This is the lowest lengthwise member on each side of a wheeled packing machine, 24 a year. At its two ends, 1,590 mm apart between axes, 50 mm square posts rise at right angles, and the machine's wheels touch the floor up to 260 mm beyond those axes. Operators weighing up to 100 kg may step on it, even midway, cross members of 50 mm height join its inner face flush with its top, and the whole frame is rinsed daily.

The step load governs. If the rail works alone between wheels 1,590 + 2 x 260 = 2,110 mm apart, a person in the middle gives 981 x 2,110 / 4 = 517 N m. In 50 x 50 x 1.5 mm tube that is 517,000 / 4,430 = 117 MPa, and the machine's own weight adds 66 MPa. Stainless 304 yields at 210 MPa and stands the rinsing without paint.

Sawn tube suits a long straight member. Both ends are mitred at 45 degrees towards each other, so the underside is 1,640 mm long and the top 1,540 mm. The posts close the ends when welded. The 50 mm height brings the top level with the cross members.

The part in build123d (millimetres):

```python
"""Low rail."""

import math
from build123d import *

X, Y, Z = Vector(1, 0, 0), Vector(0, 1, 0), Vector(0, 0, 1)
CUT = Mode.SUBTRACT


def tan(degrees):
    return math.tan(math.radians(degrees))


def across(axis, value):
    """The sketch plane across an axis, with the other two axes in their order, and the way along that axis."""
    return {"x": (Plane.YZ.offset(value), X), "y": (Plane.XZ.offset(-value), Y), "z": (Plane.XY.offset(value), Z)}[axis]


def prism(axis, lo, hi, outline, radius=0, mode=Mode.ADD):
    """An outline with rounded corners, extruded along an axis."""
    plane, way = across(axis, lo)
    with BuildSketch(plane) as sketch:
        Polygon(*outline, align=None)
        if radius:
            fillet(sketch.vertices(), radius)
    extrude(sketch.sketch, hi - lo, dir=way, mode=mode)


LENGTH = 2060
TUBE, WALL, LIGHT_WALL, CORNER = 50, 2, 1.5, 3
DROP_X = 235


def tube(length, start=0, end=0, w=TUBE, h=TUBE, wall=WALL):
    """Box tube along X; its ends are bevelled about the centre line."""
    with BuildSketch(Plane.YZ.offset(-h)) as section:
        RectangleRounded(w, h, CORNER)
        RectangleRounded(w - 2 * wall, h - 2 * wall, CORNER - wall, mode=CUT)
    extrude(section.sketch, length + 2 * h)
    prism("y", -w, w, [(-h * tan(start), -h), (length - h * tan(end), -h), (length + h * tan(end), h), (h * tan(start), h)], mode=Mode.INTERSECT)


with BuildPart() as p:
    tube(LENGTH - 2 * DROP_X, 45, -45, wall=LIGHT_WALL)

result = p.part
```
